A robot's drive wheel has its motor inside the hub. One fixed part must carry motor stator, wheel bearing and seal track on the suspension arm. Distances run outward from the arm's face, along the axle.

- Arm: bore 34 mm; four 6.6 mm screw holes at ±26 and ±14 mm from the axle.
- Bearing: 20 x 47 x 20.6 mm, inner ring 28 mm outside, from 16 to 36.6 mm. Its outer ring must slide in by hand and be held both ways.
- A 26 mm spacer turns on the axle, inward of the bearing.
- Stator: bore 76 mm, 26 mm long, from 16 mm, bonded on.
- Seal lip: runs on 80 mm diameter, between 3 and 8 mm.
- Encoder reader: 5 mm pin at 30 mm radius, 40 degrees from the leads.
- Motor leads: a 10 mm passage at 31 mm radius, in the long direction of the screw pattern.
- A ring turns from 43 mm outward.
- Loads: 700 N on the wheel, 30 N m peak torque. Dusty floors. 600 a year.

Every seat here is round and about one axis, so the part is turned from 6061. Bearing seat, stator seat and seal track are cut in one chucking, which keeps the motor's air gap even.

A 3 mm pilot centres it in the arm. The body is 80 mm across for the seal, then steps to 75.94 mm at 16 mm and forms the stator's stop. Hard anodising gives the lip a track that the soft alloy would not.

The bearing's outer ring slides into a 47.012 mm seat, between a shoulder and a circlip groove. A 41 mm relief, 1.5 mm deep, keeps the turning inner ring off the shoulder, and the 28 mm bore clears the spacer by 1 mm all round.

Four M6 threads, 14 mm deep, lie at 29.5 mm radius. Peak torque puts 30 / (4 x 0.0295) = 254 N on each. The lead passage leaves 2 mm of wall under the stator and 2.5 mm beside the bearing, but only 1.2 mm at the circlip groove. The part ends at 42 mm, short of the turning ring.

CAD program (build123d, mm):

```python
"""Stator carrier. Carries the stator, the seal's lip and the bearing, whose outer ring slides into an H7 seat."""

import math
from build123d import *

UP = (Align.CENTER, Align.CENTER, Align.MIN)
SIDES = (-1, 1)  # to either side of the axle
CORNERS = [(sx, sy) for sy in SIDES for sx in SIDES]
HUB_CIRCLIP = (49.5, 1.75, 6.4, 4.4, 2.5, 9)
HUB_BEARING, HUB_BEARING_AT = (20, 47, 20.6, 28), 16  # 3204: bore, outside, width, inner ring
CARRIER_D, CARRIER_BORE, CARRIER_PILOT, PILOT_L, RELIEF_D, RELIEF_DEEP = 80, 28, 34, 3, 41, 1.5
CARRIER_SCREWS = [(26 * sx, 14 * sy) for sx, sy in CORNERS]
LEAD_R = 31
LEAD_HOLE = 10
STATOR_BORE = 76
STACK_AT = 16
STACK_L = 26
READER_R = 30
READER_TURN = 40
READER_D = 5
READER_DEEP = 6


def circle_of(count, diameter, start=0):
    return [(diameter / 2 * math.cos(a), diameter / 2 * math.sin(a)) for a in (math.radians(start + 360 * k / count) for k in range(count))]


def turned(*corners):
    """The half section of a turned piece: (diameter, z), or (diameter, z, chamfer)."""
    points, outline = [Vector(c[0] / 2, c[1]) for c in corners], []
    for k, (point, corner) in enumerate(zip(points, corners)):
        neighbours = (points[k - 1], points[(k + 1) % len(points)])
        outline += [point + (n - point).normalized() * corner[2] for n in neighbours] if len(corner) > 2 else [point]
    with BuildSketch(Plane.XZ) as half:
        with BuildLine():
            Polyline(*outline, close=True)
        make_face()
    return half.sketch


def drill(places, z, diameter, depth, way=-1):
    """Blind holes with the drill's point, from the level z, downward or upward."""
    point = diameter / 2 * math.tan(math.radians(31))
    with BuildPart(mode=Mode.PRIVATE) as bit:
        revolve(turned((0, 0), (diameter, 0), (diameter, way * depth), (0, way * (depth + point))), Axis.Z)
    return [Pos(x, y, z) * bit.part for x, y in places]


def tapped(places, z, thread, length, depth, way=-1):
    """Blind tapped holes: the thread at its major diameter, and the tap drill beyond it."""
    core = thread - PITCH[thread]
    point = core / 2 * math.tan(math.radians(31))
    with BuildPart(mode=Mode.PRIVATE) as bit:
        revolve(turned((0, 0), (thread, 0), (thread, way * length), (core, way * length), (core, way * depth), (0, way * (depth + point))), Axis.Z)
    return [Pos(x, y, z) * bit.part for x, y in places]


PITCH = {3: 0.5, 4: 0.7, 5: 0.8, 6: 1, 8: 1.25}
STACK_END = STACK_AT + STACK_L
HUB_BEARING_END = HUB_BEARING_AT + HUB_BEARING[2]
CARRIER_TAP = (6, 14, 16)
READER_AT = circle_of(1, 2 * READER_R, READER_TURN)[0]

pilot, seat, bore, groove = CARRIER_PILOT - 0.04, STATOR_BORE - 0.06, HUB_BEARING[1] + 0.012, HUB_BEARING_END + HUB_CIRCLIP[1] + 0.1
relief = HUB_BEARING_AT - RELIEF_DEEP
with BuildPart() as carrier:
    revolve(turned((CARRIER_BORE, -PILOT_L), (pilot, -PILOT_L, 0.5), (pilot, 0), (CARRIER_D, 0, 1), (CARRIER_D, STACK_AT, 0.3), (seat, STACK_AT), (seat, STACK_END, 0.5), (bore, STACK_END, 0.5),
                   (bore, groove), (HUB_CIRCLIP[0], groove), (HUB_CIRCLIP[0], HUB_BEARING_END), (bore, HUB_BEARING_END), (bore, HUB_BEARING_AT), (RELIEF_D, HUB_BEARING_AT), (RELIEF_D, relief), (CARRIER_BORE, relief)), Axis.Z)  # groove to DIN 472
    add(tapped(CARRIER_SCREWS, 0, *CARRIER_TAP, way=1) + drill([READER_AT], STACK_END, READER_D + 0.1, READER_DEEP), mode=Mode.SUBTRACT)
    with Locations((LEAD_R, 0)):
        Cylinder(LEAD_HOLE / 2, STACK_END, align=UP, mode=Mode.SUBTRACT)  # sealed with silicone round the leads

result = carrier.part
```
